- Drives the propeller gear of a small flying toy from a coreless motor.
- Distances run from the motor's front face along its shaft.
- Shaft: 1.0 mm, plain, 5 mm long. The motor's nose takes the first 0.5 mm. The pinion has to hold on the shaft by itself.
- Gear: acetal, 32 teeth, module 0.3, 20°, profile shift −0.35, centre distance 6.3 mm. Its face lies from 1.9 to 4.3 mm at rest, and 0.3 mm nearer the motor in flight. It is slid in endwise from the shaft's tip.
- Ratio: 3.2 to 1.
- The motor is fitted with the pinion on, through a 4.1 mm hole in a floor 1 mm thick.
- Propeller: in flight its boss, 4.6 mm in radius, reaches 4.9 mm; the blades pass at 5.4 mm.
- Torque: 0.64 mN m at 36,500 rpm, 2 mN m if stalled.
- Room air, 10 to 35 °C; 300,000 a year.

A ratio of 3.2 against 32 teeth means 10 teeth. So few would be undercut, so the profile is shifted by +0.35. That makes the tips sharp: at the full 3.81 mm diameter only 0.04 mm of land would remain. I shorten them to 3.7 mm, which leaves 0.13 mm and still passes the 4.1 mm hole.

PA6 is tough enough to stay tight on a steel shaft, and it runs quietly on another plastic. A stall puts 2 / 1.5 = 1.3 N on the teeth. At this volume moulding beats cutting brass.

The pinion is 3.6 mm long and ends flush with the shaft's tip, so its full teeth cover the gear in both positions. The bore grips over 2 mm with 0.93 mm, 0.07 mm tight. The rest is wider and guides the shaft in. At the tip end the teeth are bevelled over 0.4 mm to lead the gear into mesh.

The model, in CadQuery:

```python
"""Pinion. Conditioned in room air until it is tough, then pushed on flush with the shaft's tip, the motor's rear end on an anvil. Bevelled tooth ends lead the gear in. Here z = 0 is the end at the shaft's tip, 5 mm from the motor's front face, and z rises towards the motor"""

import math
import cadquery as cq

CORELESS_MOTOR_SHAFT = 1.0  # shaft diameter
MODULE, PRESSURE_ANGLE, SHIFT, BACKLASH = 0.3, 20, 0.35, 0.05
PINION_TEETH = 10
PINION_D = 3.7
PINION_L = 3.6
PINION_BORE, PINION_GRIP, PINION_HUB_D, PINION_HUB_L, PINION_BEVEL = CORELESS_MOTOR_SHAFT - 0.07, 2, 2.3, 0.3, 0.4


def polar(r, angle):
    return r * math.cos(math.radians(angle)), r * math.sin(math.radians(angle))


def turned_section(points):
    """A solid of revolution from (radius, height) points."""
    return cq.Workplane("XZ").polyline(points).close().revolve(360, (0, 0), (0, 1))


def tooth_outline(teeth, shift, tip_d):
    """Involute spur teeth, the first centred on +x."""
    pitch_r, alpha = MODULE * teeth / 2, math.radians(PRESSURE_ANGLE)
    base_r, tip_r, root_r = pitch_r * math.cos(alpha), tip_d / 2, pitch_r - MODULE * (1.25 - shift)
    thickness = MODULE * (math.pi / 2 + 2 * shift * math.tan(alpha)) - BACKLASH

    def flank(r, middle, side):
        roll = math.acos(min(base_r / r, 1))
        return polar(r, middle + side * math.degrees(thickness / 2 / pitch_r + math.tan(alpha) - alpha - math.tan(roll) + roll))

    start = max(base_r, root_r)
    radii = [start + (tip_r - start) * f for f in (0, 0.25, 0.6, 1)]
    wheel = cq.Workplane("XY").moveTo(*flank(root_r, 0, -1))
    for k in range(teeth):
        middle, following = k * 360 / teeth, (k + 1) * 360 / teeth
        if root_r < base_r:
            wheel = wheel.lineTo(*flank(base_r, middle, -1))
        wheel = (
            wheel.spline([flank(r, middle, -1) for r in radii[1:]], includeCurrent=True)
            .threePointArc(polar(tip_r, middle), flank(tip_r, middle, 1))
            .spline([flank(r, middle, 1) for r in radii[-2::-1]], includeCurrent=True)
        )
        if root_r < base_r:
            wheel = wheel.lineTo(*flank(root_r, middle, 1))
        wheel = wheel.threePointArc(polar(root_r, (middle + following) / 2), flank(root_r, following, -1))
    return wheel.close()


hub_r, tip_r, bore_r = PINION_HUB_D / 2, PINION_D / 2 + 0.05, PINION_BORE / 2
result = (
    tooth_outline(PINION_TEETH, SHIFT, PINION_D)
    .extrude(PINION_L)
    .cut(turned_section([(hub_r, 0), (tip_r, 0), (tip_r, PINION_HUB_L + PINION_BEVEL), (hub_r, PINION_HUB_L)]))
    .cut(turned_section([(0, 0), (bore_r, 0), (bore_r, PINION_GRIP), (bore_r + 0.06, PINION_GRIP + 0.3), (bore_r + 0.1, PINION_L), (0, PINION_L)]))
)
```
